Design the upper plate of a spraying drone's rear frame, through which the battery is dropped and under which it latches. At full thrust the two corner blocks squeeze it from the sides with 1.3 kN each. In mm behind the aircraft's middle / to each side, they take M4 screws at 137/171 and 163/146.5 and 6 mm pins at 143/185 and 190.2/138.4. Leg screws, M5, pass at 236.4/96.2 and 248/102.1. The pack fills 132.7 to 215.7/91.5 with 6 mm corners, and has a keyway 10 mm wide and 4 deep in its rear face, 40 to the right. Its latches pull up with 125 N on two steel edge clips, 30 mm long and 0.5 thick, centred at 174.2. A power socket at 269, 76 to the left, has a 16 x 22 mm shell with 3 mm corners below and M3 screws 18 to either side. Cable clips need 5 mm holes at 208/127 and, at 269, 10 left and 65 right. A cover takes M3 screws at 165/112 and 280/40. The tank ends at 124; 500 a year.

Squeezing decides the shape. A narrow strip between battery and tank would buckle, so I leave it out and let the front edge stand open between two ears, which still keep pack and tank apart. The force passes through the 81.5 mm band behind the bay.

The plate is 2 mm 5052-H32, laser-cut and anodised. The bay measures 84.5 x 184 mm, which leaves 0.5 mm at each latch end and 0.7 to 0.8 mm fore and aft. A tab 8 mm wide reaches 4 mm into the bay and enters the pack's keyway, so the pack goes in one way round only.

Each edge clip sits in a notch 0.5 mm deep, flush with the bay's side. The notch is 34.9 mm long at the bay's side, and its 4 mm corners leave 31 mm straight for a 30 mm clip. The socket's shell drops through a 17 x 23 mm window. Self-clinching M3 nuts take the cover's screws, since the sheet is too thin to tap.

CAD program (build123d, mm):

```python
"""Rear roof. Thrust squeezes it from both sides, so no thin strip runs before the bay: two ears part the tank from the battery."""

import math
from collections import namedtuple
from build123d import *

ARM_ANGLE = 51
FRONT_Z, REAR_Z = 353, 415
PIN_X, PIN_Y, PIN_AHEAD, PIN_ASIDE, PIN_D = 143, 185, 6.5, 31, 6
SIDES = (-1, 1)
BLOCK_H = 60
DECK, DECK_X0 = 2, 131
DECK_SCREWS = [(137, 171), (163, 146.5)]
CATCH_B = -35
SKID_Y = 169
SKID_LEAN = 11
LEG_RAKE = 20.5
FOOT_D = 36
SKID_KNEE, SKID_HEEL = (-298, 69), 379  # x and height in the skid's plane
LEG_SCREWS = (-4, 9)
TAIL_SCREWS = [(x, s * y) for x, y in ((165, 112), (280, 40)) for s in SIDES]
BAY_X0 = 132
BAY_X1 = 216
BAY_W = 184
BAY_KEY = (40, 8, 4)  # y, width and depth of the key that lets the pack in one way round only
PLUG_AT = (269, -76)
PLUG_SCREWS = (-18, 18)
BACKSHELL = (16, 22, 25)
STRIKE_L = 30
STRIKE_T = 0.5
CONDUIT_Y = 127
CLIP_PEG_D = 5
X = Vector(1, 0, 0)
Z = Vector(0, 0, 1)
CLINCH = {3: (4.2, 6.3, 1.5), 4: (5.4, 7.9, 2)}  # self-clinching nuts: hole, body and height
Drilled = namedtuple("Drilled", "at along d depth tap thread ream sink flat", defaults=(0, 0, 0, 0, False))


def sin(angle):
    return math.sin(math.radians(angle))


def cos(angle):
    return math.cos(math.radians(angle))


def tan(angle):
    return math.tan(math.radians(angle))


def point(place, *p):
    return (place * Pos(*p)).position


def way(place, v):
    return point(place, v) - place.position


def facing(p, z):
    return Plane(Vector(p), z_dir=z).location


def arm_z(sx):
    return FRONT_Z if sx < 0 else REAR_Z


def deck_z(sx, upper):
    """The underside of a deck."""
    return arm_z(sx) + (BLOCK_H / 2 if upper else -BLOCK_H / 2 - DECK)


HINGE = Pos(PIN_X, PIN_Y) * Rot(0, 0, ARM_ANGLE) * Pos(-PIN_AHEAD, -PIN_ASIDE)  # the middle of a fold face: x along the arm, y toward the pin
CATCH = point(HINGE, 0, CATCH_B)


def skid_at(sy):
    """x along the aircraft, y up the skid's leaning plane."""
    return Plane((0, sy * SKID_Y, FOOT_D / 2), x_dir=X, z_dir=X.cross(Vector(0, -sy * sin(SKID_LEAN), cos(SKID_LEAN)))).location


def leg_point(sx, z):
    """The point of a leg's axis at a height, in the skid's plane."""
    x, up = SKID_KNEE if sx < 0 else (SKID_HEEL, 0)
    rise = (z - FOOT_D / 2) / cos(SKID_LEAN)
    return Vector(x - sx * (rise - up) * tan(LEG_RAKE), rise)


def leg_way(sx):
    return Vector(-sx * sin(LEG_RAKE), cos(LEG_RAKE))


def leg_top(sx, sy):
    """Under the deck, with x the way that the leg splays."""
    up = way(skid_at(sy), leg_way(sx))
    return Plane(point(skid_at(sy), leg_point(sx, deck_z(sx, False))), x_dir=(-up.X, -up.Y, 0), z_dir=Z).location


def leg_screws(sx):
    return [point(leg_top(sx, sy), x, 0) for sy in SIDES for x in LEG_SCREWS]


def face(points, plane=Plane.XY):
    return Face(Wire.make_polygon([plane.from_local_coords(tuple(p)) for p in points]))


def turned(*profile):
    """(radius, z) points about the z axis."""
    return Solid.revolve(face(profile, Plane.XZ), 360, Axis.Z)


def both_sides(half):
    """An anticlockwise outline from its +y half, which runs toward +x."""
    return [(x, -y) for x, y in half] + list(half)[::-1]


def holes(drilled):
    """The room that drills, taps, reamers and countersinks leave."""
    out = []
    for h in drilled:
        r = (h.ream or h.d) / 2
        top = [(h.sink / 2, 0.01), (h.sink / 2, 0), (r, r - h.sink / 2)] if h.sink else [(r, 0.01)]
        top = [(h.tap / 2, 0.01), (h.tap / 2, -h.thread), (r, -h.thread)] if h.tap else top
        tip = 0 if h.flat else r / tan(59)
        out.append(turned((0, 0.01), *top, (r, -h.depth), (0, -h.depth - tip)).moved(facing(h.at, -Vector(h.along))))
    return out


def mirrored(spots):
    return [(x, s * y) for x, y in spots for s in SIDES]


def deck(sx, far, plain, windows, drilled, keys=()):
    """A deck plate about the middle of the aircraft: far is the +y half of its outline beyond the corner block."""
    near = [(DECK_X0 - 5, 110), (DECK_X0, 116)] if sx > 0 else []
    half = [*near, (DECK_X0, 186), (PIN_X - 4, PIN_Y + 6.5), (PIN_X + 6, PIN_Y + 4.5), (CATCH.X + 6, CATCH.Y + 7), *far]
    rounds = [(PIN_D + 0.2, sx * x, y) for x, y in mirrored([(PIN_X, PIN_Y), (CATCH.X, CATCH.Y)])]
    rounds += [(4.5, sx * x, y) for x, y in mirrored(DECK_SCREWS)] + [(5.5, p.X, p.Y) for p in leg_screws(sx)] + plain
    with BuildPart() as plate:
        with BuildSketch() as outline:
            Polygon(*both_sides([(sx * x, y) for x, y in half[::sx]]), align=None)
            fillet(outline.vertices(), 3)
            for x0, x1, y0, y1 in windows:
                with Locations(((x0 + x1) / 2, (y0 + y1) / 2)):
                    RectangleRounded(x1 - x0, y1 - y0, 4, mode=Mode.SUBTRACT)
            for x, y, width, depth in keys:
                with Locations((x, y)):
                    RectangleRounded(2 * depth, width, 1.5)
            for d, x, y in rounds:
                with Locations((x, y)):
                    Circle(d / 2, mode=Mode.SUBTRACT)
        extrude(amount=DECK)
        if drilled:
            add(holes(drilled), mode=Mode.SUBTRACT)
    return plate.part


def deck_holes(d, spots):
    """Drilled to size, for pressed-in nuts and studs."""
    return [Drilled((x, y, DECK), -Z, d, DECK + 1) for x, y in spots]


REAR_ROOF_HOLES = deck_holes(CLINCH[3][0], TAIL_SCREWS)
CONDUIT_CLIPS = [(PLUG_AT[0], -10, 90), (PLUG_AT[0], 65, 90), *((208, s * CONDUIT_Y, 0) for s in SIDES)]  # x, y and heading
PACK_X = (BAY_X0 + BAY_X1) / 2 + 0.2
TAIL_DECK = [(214, 138), (256, 124), (298, 88)]
drilled = True

bay, gap = (BAY_X0, BAY_X1 + 0.5, -BAY_W / 2, BAY_W / 2), (BAY_X0 - 16, BAY_X0 + 10, 16 - BAY_W / 2, BAY_W / 2 - 16)
(x, y), (l, w, _) = PLUG_AT, BACKSHELL
notches = (PACK_X - STRIKE_L / 2 - 4.5, PACK_X + STRIKE_L / 2 + 4.5, -BAY_W / 2 - STRIKE_T, BAY_W / 2 + STRIKE_T)
plug = (x - l / 2 - 0.5, x + l / 2 + 0.5, y - w / 2 - 0.5, y + w / 2 + 0.5)
plain = [(3.4, x, y + b) for b in PLUG_SCREWS] + [(CLIP_PEG_D, a, b) for a, b, _ in CONDUIT_CLIPS]

result = deck(1, TAIL_DECK, plain, [bay, gap, notches, plug], REAR_ROOF_HOLES if drilled else [], [(bay[1], *BAY_KEY)])
```
